A swinging arm on a floor sweeper carries two brushes 195 mm apart, and this part closes the arm's housing from below and holds the lower bearing of the outer brush. From the inner brush's axis, at the level of the housing's open rim: the housing is round-ended, 69 mm wide with 3 mm walls, and has screw bosses 50 and 145 mm out, 23.5 mm to either side, that end 21 mm up; the bearing, 19 mm across and 5 mm wide with a 12.9 mm inner ring, starts 1 mm below the rim; a belt runs 14 to 24 mm up, within 15.1 mm of the centre line; the inner 10 mm spindle passes through and shifts 2 mm each way along the arm. Brush hubs turn 3.8 mm below the rim, a jammed brush loads the bearing with up to about 190 N, and 4,800 are needed a year in dusty rooms.

With only 3.8 mm above the turning hubs, the plate is 3 mm thick and leaves 0.8 mm. I mould it in PA6-GF30, stiff enough at that thickness to carry a bearing.

A lip 2.5 mm high fits inside the housing's wall with 0.15 mm of play and locates the cover. The bearing's seat is 19.1 mm wide, so its outer ring is bonded in without force. Below it the bore is 15.5 mm, which supports the outer ring and clears the inner one.

Four hollow bosses rise to the housing's own. Screws 13 mm long sit deep inside them on 2.5 mm of material, which leaves 10.5 mm to bite. The bosses are 11 mm across and pass the belt by nearly 3 mm. But they would stand only 0.3 mm from an unbroken lip, which would leave the mould a steel blade 0.3 mm thick and 2.5 mm high that would soon break. So the lip is left out for 8 mm beside each boss, centred on it, and the steel between boss and lip is at least 1.5 mm thick.

The inner spindle gets a slot of 16 x 12 mm, 1 mm clear at both ends of its shift.

The part in build123d (millimetres):

```python
"""Arm cover, drawn at its height in the robot: z = 0 is the floor, and the housing's open rim lies at z = 70. The inner brush's axis is x = y = 0."""

import math
from build123d import *

GLUE = 0.1  # play of a bonded seat
ARM_L = 195
ARM_W = 69
ARM_Z0 = 70
ARM_WALL = 3
SPINDLE_D = 10
ARM_SLIDE = 2
UP = (Align.CENTER, Align.CENTER, Align.MIN)


def tan(degrees):
    return math.tan(math.radians(degrees))


def tapered(lower, z0, upper, z1, plane=Plane.XY):
    """The solid between two outlines of the same kind."""
    return Solid.make_loft([(plane.offset(z) * s).faces()[0].outer_wire() for s, z in ((lower, z0), (upper, z1))], ruled=True)


CLEARANCE = {3: 3.4, 3.5: 4, 4: 4.5, 5: 5.5, 6: 6.6, 8: 9}  # ISO 273, medium; but 3.5 is a tapping screw, with a hole of 4


def drill(*sets):
    """Cuts these holes out of the piece that is being built."""
    add([hole for holes in sets for hole in holes], mode=Mode.SUBTRACT)


ARM_PINS = [(x, y) for x in (50, 145) for y in (23.5, -23.5)]
ARM_BOSS_Z = 91


def arm_outline(inset=0):
    with BuildSketch() as outline:
        with Locations((ARM_L / 2, 0)):
            SlotCenterToCenter(ARM_L, ARM_W - 2 * inset)
    return outline.sketch


def boss(x, y, z_root, z_tip, d, draft=1):
    """A round boss or core pin of diameter d at its tip, wider toward its root."""
    way = 1 if z_tip > z_root else -1
    return Solid.make_cone(d / 2 + abs(z_tip - z_root) * tan(draft), d / 2, abs(z_tip - z_root), Plane((x, y, z_root), z_dir=(0, 0, way)))


COVER_BEARING_Z = 69


def arm_cover_wells():
    return [boss(x, y, ARM_Z0 - ARM_WALL - 1, ARM_BOSS_Z - 2.5, 7.4, 0.6) for x, y in ARM_PINS]


z0, lip = ARM_Z0 - ARM_WALL, ARM_WALL + 0.15
with BuildPart() as cover:
    add(tapered(arm_outline(0.34), z0, arm_outline(0.3), ARM_Z0))
    add(tapered(arm_outline(lip), ARM_Z0, arm_outline(lip + 0.1), ARM_Z0 + 2.5))  # the lip that locates it
    add(tapered(arm_outline(lip + 1.8), ARM_Z0, arm_outline(lip + 1.7), ARM_Z0 + 3), mode=Mode.SUBTRACT)
    with Locations(*((x, y, ARM_Z0) for x, y in ARM_PINS)):
        Box(8, 20, 3, align=UP, mode=Mode.SUBTRACT)  # gaps in the lip beside the bosses, for the mould's steel
    add([boss(x, y, z0 + 1, ARM_BOSS_Z, 11, 0.6) for x, y in ARM_PINS])
    add(boss(ARM_L, 0, z0 + 1, COVER_BEARING_Z + 5, 24.5))
    drill(arm_cover_wells(), [Solid.make_cylinder(CLEARANCE[3.5] / 2, 40, Plane((x, y, z0))) for x, y in ARM_PINS])
    with Locations((ARM_L, 0, COVER_BEARING_Z)):
        Cylinder((19 + GLUE) / 2, 10, align=UP, mode=Mode.SUBTRACT)  # seat of a 6800 bearing
        Cylinder(15.5 / 2, 10, mode=Mode.SUBTRACT)
    with BuildSketch(Plane.XY.offset(z0)):
        SlotCenterToCenter(2 * ARM_SLIDE, SPINDLE_D + 2)
    extrude(amount=ARM_WALL, mode=Mode.SUBTRACT)

result = cover.part
```
